Two of these, one turned half round, form the front housing of a changeover switch and meet at its centreline. Positions are from the switch's centre, depths from the rim of the housing behind.

- Housing rim: 139.5 x 98.9 mm, centred 77.5 mm to the side.
- A spacer, 14.6 mm wide and 99 mm high, fills the space between the two housings, level with their rims.
- Posts with M3 threads: 12.3 and 129.7 mm to the side, 43 mm up and down, ending at 19 mm depth.
- The mechanism reaches 36.4 mm forward.
- A handle plate of 131 x 78 mm sits in the middle of the front, with its face at 50 mm. Beside it the cover must be level with it.
- M4 panel screws, 42.5 and 112.5 mm to the side and 50 mm up and down, must be driven from the front with the cover on.
- An optional key lock needs a 22 mm hole with flats 19 mm apart, 79 mm to the side and 27.8 mm up. It stays closed until wanted.

Touchable, so insulating; IP40 at the front, indoors. 20,000 a year.

Nothing on this cover depends on which side it stands, so one mould makes both halves. It is injection moulded in flame-retardant polycarbonate, with 2.5 mm walls and draft toward the rim.

The main face is 45 mm in front of the rim, which leaves about 6 mm of air over the mechanism. Beside the handle plate a panel rises another 5 mm to lie level with it. The cut-out for the plate leaves gaps of 0.3 mm, well under the 1 mm wire of IP40.

The joint between the halves keeps that wire out too. If both long walls had the same draft at their ends, the joint would open from 0.2 mm at the face to 1.0 mm at the rim, and the play of the cover screws can add 0.3 mm. The ends are therefore drafted opposite ways: at the rim, the upper wall of the half below ends 0.3 mm past the centreline and the lower wall 0.5 mm short of it. As one half is turned, each upper end meets a lower one, and the joint is 0.2 mm wide from face to rim, or 0.5 mm with the play of the screws. The second half is set on 0.2 mm to the side and pushed up to the first before its screws are tightened.

Screw tubes run back from the face to the housing's posts. The M3 screws therefore clamp tube on post and do not pull the face inward. Closed recesses for the two inner screw heads would leave only 0.2 mm of wall toward the cut-out for the plate, which would not fill in the mould. Each is therefore open to the cut-out over a width of 4.4 mm, which leaves edges of 1 mm; the plate stands in front of the opening. Grooves of 4.8 mm radius along the top and bottom walls let an M4 screw and its driver pass outside the closed housing.

The key-lock opening is moulded shut. Its blank hangs on a web of 0.6 mm that can be broken out by hand tool.

The part in FreeCAD (millimetres):

```python
"""Front cover. The right half of the front housing; the left is the same, turned half round.

x and y are from the switch's centre, z is from the back of the switch: the rim of the housing behind lies at z = 81."""

import math
import FreeCAD as App
import Part
from FreeCAD import Vector

DRAFT = 0.5
WALL = 2.5
PITCH, BLOCK_X = 35, 77.5
BLOCK_W = 140
BODY_H = 99
RIM = 81
FACE = 126
NOSE = 131
MOUNT_Y = 50
GROOVE_R = 4.8
MOUNTS = [(x, y) for x in (-PITCH, PITCH) for y in (-MOUNT_Y, MOUNT_Y)]
COVER_W, NOSE_X, NOSE_H, CENTRE_W = BLOCK_X + BLOCK_W / 2, 136.7, 78.4, 131
COVER_SCREWS = [(x, y) for x in (12.3, 129.7) for y in (-43, 43)]
COVER_SEAT, COVER_POST, JOINT_X, CENTRE_Z = FACE - 2.7, 100, 0.5, FACE - 3
LOCK_AT, LOCK_D, LOCK_FLATS, LABEL_X, LABEL_H = (79, 27.8), 22, 19, 92, 46


def insets(z0, z1, draft, true_at):
    """The low and high z, and how far the draft moves the walls in at each of them."""
    true_z = z0 if true_at is None else true_at
    slope = math.copysign(math.tan(math.radians(draft)), draft * (z1 - z0))
    low, high = min(z0, z1), max(z0, z1)
    return low, high, (low - true_z) * slope, (high - true_z) * slope


def patch(x0, x1, y0, y1, z0, z1, draft=DRAFT, true_at=None):
    """A block by its sides, from z0 to z1, narrowing by the draft; it has its given sizes at z0, or at true_at."""
    x0, x1 = min(x0, x1), max(x0, x1)
    y0, y1 = min(y0, y1), max(y0, y1)
    low, high, a, b = insets(z0, z1, draft, true_at)
    # a wedge narrows along y, so it is made lying down and then set upright
    wedge = Part.makeWedge(x0 + a, low, a - y1, b - y1, x0 + b,
                           x1 - a, high, -y0 - a, -y0 - b, x1 - b)
    return wedge.rotated(Vector(0, 0, 0), Vector(1, 0, 0), 90)


def circles(places, d, z0, z1, draft=DRAFT, true_at=None):
    """Round pegs from z0 to z1, with the same draft as a patch; a negative draft widens them."""
    low, high, a, b = insets(z0, z1, draft, true_at)
    if draft == 0:
        return [Part.makeCylinder(d / 2, high - low, Vector(x, y, low)) for x, y in places]
    return [Part.makeCone(d / 2 - a, d / 2 - b, high - low, Vector(x, y, low)) for x, y in places]


def lock_outline(z0, z1, draft=DRAFT, inset=0):
    x, y = LOCK_AT
    w = LOCK_D / 2 + 1 - inset
    h = LOCK_FLATS / 2 + 0.3 - inset
    barrel = circles([LOCK_AT], LOCK_D + 0.6 - 2 * inset, z0, z1, draft)[0]
    return barrel.common(patch(x - w, x + w, y - h, y + h, z0, z1, draft))


grooves = [(BLOCK_X + x, y) for x, y in MOUNTS]
window = CENTRE_W / 2 + 0.8
middle = (RIM + FACE) / 2

cover = patch(-5, COVER_W, -BODY_H / 2, BODY_H / 2, RIM, FACE, true_at=middle)
cover = cover.fuse(patch(window, NOSE_X, -NOSE_H / 2, NOSE_H / 2, FACE, NOSE))

inside = patch(-10, COVER_W - WALL, WALL - BODY_H / 2, BODY_H / 2 - WALL, RIM, FACE - WALL, true_at=middle)
inside = inside.cut(circles(grooves, 2 * GROOVE_R + 4, RIM, FACE - WALL, draft=-DRAFT, true_at=middle))
cover = cover.cut(inside)
cover = cover.cut(patch(window + WALL, NOSE_X - WALL, WALL - NOSE_H / 2, NOSE_H / 2 - WALL,
                        FACE - WALL, NOSE - WALL))

# screw tubes
tubes = circles(COVER_SCREWS, 6.6, FACE - WALL, COVER_POST, true_at=COVER_POST)
for x, y in COVER_SCREWS:
    tubes.append(patch(x - 0.6, x + 0.6, y, y * 1.11, FACE - WALL, COVER_POST, true_at=COVER_POST))
cover = cover.fuse(tubes)
cover = cover.fuse(circles(COVER_SCREWS, 9.6, FACE - WALL, COVER_SEAT - 2.2, draft=0))
cover = cover.removeSplitter()

cover = cover.cut(patch(-10, CENTRE_W / 2 + 0.3, -NOSE_H / 2 - 0.1, NOSE_H / 2 + 0.1,
                        FACE, COVER_SEAT - 3, true_at=CENTRE_Z))
# joint of the halves: the lower end draws to the back and the upper to the front, so that the two lie parallel
cover = cover.cut(patch(-10, JOINT_X, -BODY_H, 0, RIM, FACE, true_at=RIM))
cover = cover.cut(patch(-10, JOINT_X - 0.4, 0, BODY_H, FACE, RIM, true_at=FACE))
cover = cover.cut(circles(grooves, 2 * GROOVE_R, FACE, RIM, true_at=RIM))
cover = cover.cut(circles(COVER_SCREWS, 6.9, FACE, COVER_SEAT, draft=0))
# the two inner recesses open to the cut-out for the plate
cover = cover.cut([patch(x - 2.2, x + 2.2, y * 0.9, y, FACE, COVER_SEAT, draft=0)
                   for x, y in COVER_SCREWS[:2]])
# notches for a seal
cover = cover.cut([patch(x, x + math.copysign(4.5, BLOCK_X - x), y - 0.6, y + 0.6, FACE, FACE - 1.2, draft=0)
                   for x, y in COVER_SCREWS])
cover = cover.cut(circles(COVER_SCREWS, 3.3, COVER_POST, COVER_SEAT, true_at=COVER_SEAT))

# break-out for a key lock
ring = lock_outline(NOSE, NOSE - 0.8, draft=0).cut(lock_outline(NOSE, NOSE - 0.8, draft=0, inset=0.8))
cover = cover.cut(ring)
# it hangs on a web of 0.6
cover = cover.cut(lock_outline(FACE - WALL, NOSE - 1.4))

cover = cover.cut(patch(LABEL_X, NOSE_X + 1, -LABEL_H / 2, LABEL_H / 2, NOSE, NOSE - 0.2, draft=0))
cover = cover.cut([patch(LABEL_X, NOSE_X + 1, y - 0.5, y + 0.5, NOSE, NOSE - 0.5, draft=0)
                   for y in (-18, 18)])

result = cover.removeSplitter()
Part.show(result)
```
